When the main ribbons of a 36 kV fuse link melt, the current moves to a side path that releases a striker. This part is the resistor in that path.

- In service it sees about 4.2 V, and should take no more than 0.15 A.
- In a fault it must outlast a holding wire in series, which parts at an estimated 7 A²s. Then it must melt too, and its arc must go out in quartz sand.
- It lies in a ceramic core's bore, 10 mm across, from 48.5 to 554.5 mm behind the striker's end face. It is drawn through before the sand goes in.
- Near end: a brass ferrule, 1.9 mm across, 2.125 mm off the axis, from 46.3 to 50.3 mm.
- Far end: a flat copper strap at 555.5 mm, 8 mm wide, running outward from 7 to 17 mm off the axis on the ferrule's side.
- It carries no mechanical load.
- Make 20,000 a year.

Resistance and melting point pull on the same wire, so I fix the diameter by melting and the resistance by length.

Nichrome of 0.25 mm is estimated to melt at 12 A²s, after the holding wire's 7. At 0.2 mm it would melt at 12 × 0.8⁴ = 4.9 A²s, and the striker might never be released.

A straight wire through the core would have only about 11 ohm. Coiled in 140 turns, 1.93 m fits in, which gives 1.08 × 1.93 / 0.049 = 43 ohm. In service it takes 4.2 / 43 = 0.1 A.

The coil is 4.5 mm across, which leaves 2.75 mm of sand between it and the bore. Its pitch of 3.5 mm leaves gaps of over 3 mm between turns, so sand gets in there as well.

The wire former makes lead, coil and tail in one run, and leaves the tail straight: turned outward, it would reach 16 mm off the axis and could not be drawn through the 10 mm bore. The lead lies along the ferrule for 3 mm. Once the coil is through, the tail is turned outward and lies on the strap for about 9 mm. Both are soldered.

CAD program (CadQuery, mm):

```python
"""Striker wire, as fitted. A lead on the ferrule, an open coil on the axis of the core, and a tail that lies on the far strap."""

from math import atan, cos, pi, sin, sqrt
import cadquery as cq

BODY_L = 537
BARREL_L = 33
LENGTH = BODY_L + 2 * BARREL_L
CORE_L = 506
CORE_CAP_T = 0.4
CORE_AT = (LENGTH - CORE_L) / 2
CORE_CAP_AT = CORE_AT - CORE_CAP_T
STRAP_T = 0.6
STROKE, OVERTRAVEL = 30, 0.5  # the striker's travel, and how much further it is pushed in at assembly
PIN_COLLAR_L = 2.5
CROSS_D = 4
GUIDE_L = 10
HOUSING_T = 0.5
PIN_L = GUIDE_L + STROKE + PIN_COLLAR_L
FLOOR_AT = PIN_L + OVERTRAVEL
PLATE_AT = FLOOR_AT + HOUSING_T
HOLD_D = 0.25
PLATE_T = 0.8
BUSH_L = 2
FERRULE_D, FERRULE_BORE, FERRULE_L = 2, 0.6, 4  # the ferrule before it is crimped on the holding wire
CRIMPED_D = sqrt(FERRULE_D**2 - FERRULE_BORE**2 + HOLD_D**2)
LEG_X = (CROSS_D + HOLD_D) / 2
BUSH_AT = PLATE_AT + PLATE_T
WIRE_D, WIRE_BEND_R, WIRE_LAP, WIRE_TAIL = 0.25, 1.5, 3, 14
COIL_R, COIL_PITCH, COIL_TURNS = LEG_X, 3.5, 140
COIL_SLOPE = atan(COIL_PITCH / (2 * pi * COIL_R))
LEAD_Y = (CRIMPED_D + WIRE_D) / 2  # its lead lies along the ferrule
LEAD_Z = LEAD_Y * cos(COIL_SLOPE) / (1 - sin(COIL_SLOPE))  # the bend into the coil
WIRE_AT = BUSH_AT + BUSH_L + FERRULE_L - WIRE_LAP
COIL_AT = WIRE_AT + 2 * WIRE_LAP + LEAD_Z
WIRE_END = LENGTH - CORE_CAP_AT + STRAP_T + WIRE_D / 2  # its tail lies on the far strap

coil_end = COIL_AT + COIL_TURNS * COIL_PITCH
start, lead_in, lead_out = (COIL_R, -LEAD_Y, WIRE_AT), (COIL_R, -LEAD_Y, COIL_AT - LEAD_Z), (COIL_R, LEAD_Y, coil_end + LEAD_Z)
bend_in, bend_out = (COIL_R, LEAD_Y, WIRE_END - WIRE_BEND_R), (COIL_R + WIRE_BEND_R, LEAD_Y, WIRE_END)

turn = cq.Wire.makeHelix(COIL_PITCH, COIL_PITCH, COIL_R).Edges()[0]
path = cq.Wire.assembleEdges(
    [
        cq.Edge.makeLine(start, lead_in),
        cq.Edge.makeTangentArc(lead_in, (0, 0, 1), (COIL_R, 0, COIL_AT)),
        *[turn.moved(cq.Location((0, 0, COIL_AT + k * COIL_PITCH))) for k in range(COIL_TURNS)],
        cq.Edge.makeTangentArc((COIL_R, 0, coil_end), (0, cos(COIL_SLOPE), sin(COIL_SLOPE)), lead_out),
        cq.Edge.makeLine(lead_out, bend_in),
        cq.Edge.makeTangentArc(bend_in, (0, 0, 1), bend_out),
        cq.Edge.makeLine(bend_out, (COIL_R + WIRE_TAIL, LEAD_Y, WIRE_END)),
    ]
)
wire = cq.Workplane("XY", origin=start).circle(WIRE_D / 2).sweep(path)

result = wire
```
